- Marks the end of normal opening for a pipe cutter's moving handle. It stops the handle 27° open, yet gives way to a deliberate pull, up to 50°, that frees the blade.
- Datum: centre of a round bay in the case, 22 mm across and 6.9 deep, seen from the front; x toward the handles, y up.
- An arbor stands in the bay, 0.55 mm above the datum, 15.4 mm across at the top and 16.1 at the root.
- Supports on the case: the underside of a rib at (12.5, 12.8), and the top side of a 4.6 mm post at (1.1, -14.8).
- The handle turns on a shaft at (18, -20.8). Its toe, 14.4 mm from the shaft, comes up from below, just right of the post.
- A return spring pushes the handle open with about 1 N at the grip, 100 mm from the shaft. The freeing pull there should stay under 15 N.
- 50,000 a year; one pull per cut.

The stop must feel firm at once, so the spring has to be loaded before the toe arrives. A torsion spring can do this by itself: its two legs are wound up 33° between the rib and the post, and the toe then lifts one leg off the post.

The bay allows 6.9 mm of depth. Spring wire of 1.9 mm in 2.4 turns takes 6.6 mm. The coil's mean diameter is 19 mm, which fits the bay. At full pull it shrinks to about 18.5 mm, and its inside still clears the arbor's root.

Counting the legs, it gives about 500 N mm at rest and 870 N mm when the toe has wound it 25° further. At 50° the toe's lever is 9.3 mm and the leg's 8.7 mm, so the pull is 870 / 8.7 × 9.3 / 100, about 9 N. The wire then sees 32 × 870 / (π × 1.9³), about 1290 MPa, once a cut.

Both legs are straight, about 15 mm long.

The model, in FreeCAD:

```python
"""Rest spring, drawn as it lies in the case, wound up 33 degrees.

Here its legs stand 36.4 degrees apart. It must be made with them 69.4 degrees
apart and the coil 19.8 mm in mean diameter, or it has no preload.
"""

from math import cos, radians, sin
import FreeCAD as App
import Part
from FreeCAD import Vector


def polar(r, angle, centre=(0, 0)):
    return (centre[0] + r * cos(radians(angle)), centre[1] + r * sin(radians(angle)))


wire, radius, turns, first, last = 1.9, 9.5, 2, (10, 14.4), (-26.4, 15)
COIL_GAP = 0.05

spring_sweep = 360 * turns + (last[0] - first[0] - 180) % 360
length = (wire + COIL_GAP) * spring_sweep / 360

# Centre lines of the legs: the first runs into the front of the coil, the last leaves its back.
start, end = polar(radius, first[0] + 90), polar(radius, last[0] - 90)
tip = Vector(*polar(first[1], first[0], start), 0)
first_leg = Part.makeLine(tip, Vector(*start, 0))
last_leg = Part.makeLine(
    Vector(*end, -length), Vector(*polar(last[1], last[0], end), -length)
)

coil = (
    Part.makeHelix(wire + COIL_GAP, length, radius)
    .mirror(Vector(0, 0, 0), Vector(0, 0, 1))
    .rotated(Vector(0, 0, 0), Vector(0, 0, 1), first[0] + 90)
)
path = Part.Wire([first_leg, *coil.Edges, last_leg])

profile = Part.Wire(Part.makeCircle(wire / 2, tip, Vector(*start, 0) - tip))
result = path.makePipeShell([profile], True, False, 0)
Part.show(result)
```
